This shaft drives a blender's two blades at 20,000 rpm, anticlockwise from above. Heights are in mm from the lower bearing's lower face.

- Bearings: bore 7, at 0 to 4 and 8 to 12, inner rings 9 across.
- Two lip seals for a 6 mm shaft, at 13 to 19.
- Blades: two, 1 thick each, square holes of 4.1 with 0.4 corners, the lowest face at 22.2. A 0.8 washer and an M4 dome nut, bored 4.8 deep, hold them.
- Motor coupling, from below: a 6.3 hub with two dogs out to radius 4.9, up to -1.8. The dogs fit a 2.8 slot, and motor and shaft may be 0.2 out of line.
- Below 0 there is a 10.7 bore, down to -7.

It runs at up to 0.029 Nm; a jam gives 2 Nm. Ice pushes sideways with 20 N at 33.6, a brush down with 50 N. Juice reaches the top.

Juice and the seals' rubbing call for hardened stainless: 420 at 48 HRC, cold headed, slotted and thread rolled, then ground.

The head is 10 mm across and 6.2 high. A 6.8 mm socket, 4.8 deep, gives the coupling's hub 0.25 mm a side, and a 2.8 mm slot across it takes the dogs. The head's top face seats the lower bearing. Against the brush only the rings' grip holds, so the journal is ground to 7.001 to 7.007 mm.

Above the bearings it drops to a 6 mm seal track, which the bearings pass without scratching. 

The track ends in a shoulder under the blades. A 4 mm square drives them; a jam twists it with 2,000 / (0.208 x 4³) = 150 MPa. It is 1.8 mm high against 2 mm of blades, so the nut clamps the blades and not the square. Its corners are cut to 5.4 mm to clear the holes' radii. The thread is right-handed, so drag tightens the nut.

CAD program (OpenSCAD, mm):

```openscad
// Spindle, upright; z = 0 is the head's lower face, 6.2 below the lower bearing's lower face.

$fn = 96;

BEARING_H = 4;
SPACER_H = 4;
HEAD_D = 10;
HEAD_H = 6.2;
SOCKET_D = 6.8;
SOCKET_DEPTH = 4.8;
DOG_SLOT = 2.8;
// the journal is 7 k5; the bearings pass clear of the seals' track
JOURNAL_D = 7.005;
TRACK_D = 6;
JOURNAL_TOP = 28.4;
SPINDLE_L = 35.4;
NUT_M = 4;
SQUARE = 4;
SQUARE_D = 5.4;
SQUARE_H = 1.8;
SEAT_L = 2 * BEARING_H + SPACER_H;

head = HEAD_D / 2;
journal = JOURNAL_D / 2;
r = TRACK_D / 2;
m = NUT_M / 2;
step = HEAD_H + SEAT_L;
neck = JOURNAL_TOP + SQUARE_H;
eps = 0.01;

module spindle() {
    rotate_extrude()
        polygon(concat(
            [[0, 0]],
            [for (a = [-90 : 7.5 : 0]) [head - 0.4 + 0.4 * cos(a), 0.4 + 0.4 * sin(a)]],
            [
                [head, HEAD_H - 0.4],
                [head - 0.7, HEAD_H],
                [journal, HEAD_H],
                [journal, step],
                [r, step + 1],
                [r, JOURNAL_TOP - 0.6],
                [r - 0.2, JOURNAL_TOP],
                [m - 0.2, JOURNAL_TOP],
                [m - 0.2, neck + 0.6],
                [m, neck + 0.9],
                [m, SPINDLE_L - 0.5],
                [m - 0.5, SPINDLE_L],
                [0, SPINDLE_L]
            ]
        ));
}

// socket and slot for the coupling's hub and dogs
module socket() {
    translate([0, 0, -eps])
        linear_extrude(SOCKET_DEPTH + eps) {
            circle(d = SOCKET_D);
            square([2 * HEAD_D, DOG_SLOT], center = true);
        }
}

// the square that drives the blades
module drive_square() {
    translate([0, 0, JOURNAL_TOP - eps])
        linear_extrude(SQUARE_H + eps)
            intersection() {
                square(SQUARE, center = true);
                circle(d = SQUARE_D);
            }
}

difference() {
    spindle();
    socket();
}
drive_square();
```
